- Cuts and keeps a core of 8 g of soft soil (about 1.25 g/cm³) when a gas cylinder on a drone drives it into the ground.
- Fits over a round plug, 16.2 mm across and 7.5 long, under a shoulder 18 mm across. Datum: the shoulder's lower face.
- The plug has an M3 thread in its side, 4.5 mm below the datum, for a thumb screw.
- At rest the datum is 49.5 mm above the ground on which the craft stands. Keep at least 10 mm clear.
- Worst blow: 210 N along the axis, on rock.
- The user pulls the tube off and pushes the core out.
- Wet soil and grit. 2 a year.

Little force is available in soil, so the tube should displace as little as possible. I take stainless 304 with an 18 mm outside and a 16.4 mm bore: a wall of 0.8 mm, which slides over the plug with 0.1 mm all round.

The bore has 211 mm². A core 30.5 mm long is 6.4 cm³, or 8 g. With 7.5 mm for the plug the tube is 38 mm long, and its mouth rests 11.5 mm above the ground.

The mouth is bevelled on the outside over 6 mm, down to an edge 0.3 mm thick. On flat rock, 210 N over its 16 mm² is 13 MPa. The tube's top bears on the shoulder, so the blow bypasses the thumb screw.

Two 3 mm vents just under the plug let air out as the soil enters. A 3.2 mm hole in one side takes the thumb screw. The tube is turned, drilled, tumbled and blackened.

CAD program (CadQuery, mm):

```python
"""Probe. Origin at the centre of its mouth, z up; the brief's datum, the shoulder's lower face, is at z = 38."""

import cadquery as cq

BOARD_HOLE = 3.2
PROBE_D, PROBE_BORE, PROBE_L, PROBE_EDGE, PROBE_BEVEL = 18, 16.4, 38, 17, 6
PLUG_L = 7.5
THUMB_DROP = 4.5  # from the tube's top down to the thumb screw's axis
CORE_L = PROBE_L - PLUG_L
PROBE_VENT = 3
PROBE_VENT_Z = CORE_L - 1.5

probe = (
    cq.Workplane("XZ")
    .polyline(
        [
            (PROBE_BORE / 2, 0),
            (PROBE_EDGE / 2, 0),
            (PROBE_D / 2, PROBE_BEVEL),
            (PROBE_D / 2, PROBE_L),
            (PROBE_BORE / 2, PROBE_L),
        ]
    )
    .close()
    .revolve(360, (0, 0, 0), (0, 1, 0))
)

vent = (
    cq.Workplane("XZ", origin=(0, 0, PROBE_VENT_Z))
    .circle(PROBE_VENT / 2)
    .extrude(PROBE_D, both=True)
)
probe = probe.cut(vent)  # lets air out above the soil

thumb_hole = (
    cq.Workplane("YZ", origin=(0, 0, PROBE_L - THUMB_DROP))
    .circle(BOARD_HOLE / 2)
    .extrude(PROBE_D)
)
probe = probe.cut(thumb_hole)

result = probe
```
